Above a hot furnace, this part lines the opening in the insulation through which a user lifts out a 40 mm lid, and it must stop a dropped pan, 6.7 mm across and 1.5 mm thick, from falling past the furnace. Taking the top of a 0.9 mm stainless tray as z = 0, the part hangs in the tray's 49 mm hole and is welded on there; the insulation's bore is 48 mm, and the furnace's 40 mm flange lies between z = −34 and −37. An insulating plug of 42.8 mm enters from above to z = −15. The furnace reaches 600 °C, little heat should climb to the tray, and 200 are needed a year.

A thin wall keeps heat down. At 0.38 mm, stainless 304 carries 0.016 x 55/33 = 0.027 W/K up to the tray; a 1 mm wall would carry more than twice that.

The shape is a flanged cup, spun from sheet. Its 46 mm bore clears lid and plug, and its outside of 46.8 mm clears the insulation. The 56 mm flange laps the tray by 3.5 mm all round for a laser seam.

The cup is 35 mm deep, so its bottom lies at z = −34.6 to −35, level with the furnace flange. There a 41.5 mm hole is bored, which leaves a ledge 0.75 mm from the flange: too narrow for a 1.5 mm pan, yet without metal contact to the furnace.

The bends have inside radii of 1.5 mm at the bottom and 1.1 mm at the flange, about three thicknesses or more, which the sheet follows in spinning.

The model, in CadQuery:

```python
"""Well. Clads the insulation's bore; its ledge closes round the furnace's flange.

Here z = 0 is the top of the ledge, 34.62 mm below the top of the tray.
"""

import cadquery as cq

SPIN_T = 0.38
SPIN_R = 1.5
WELL = (46, 35, 56)
WELL_HOLE = 41.5

bore, depth, flange = WELL
r_in = SPIN_R - SPIN_T
r_out = SPIN_R + SPIN_T

well = (
    cq.Workplane("XZ")
    # The inside of a flanged cup, from the edge of the hole in its bottom.
    .moveTo(WELL_HOLE / 2, 0)
    .lineTo(bore / 2 - SPIN_R, 0)
    .tangentArcPoint((SPIN_R, SPIN_R))
    .lineTo(bore / 2, depth - SPIN_R)
    .tangentArcPoint((SPIN_R, SPIN_R))
    .lineTo(flange / 2, depth)
    # The outside, back down to the hole.
    .lineTo(flange / 2, depth - SPIN_T)
    .lineTo(bore / 2 + SPIN_R, depth - SPIN_T)
    .tangentArcPoint((-r_in, -r_in))
    .lineTo(bore / 2 + SPIN_T, SPIN_R)
    .tangentArcPoint((-r_out, -r_out))
    .lineTo(WELL_HOLE / 2, -SPIN_T)
    .close()
    .revolve(360, (0, 0), (0, 1))
)

result = well
```
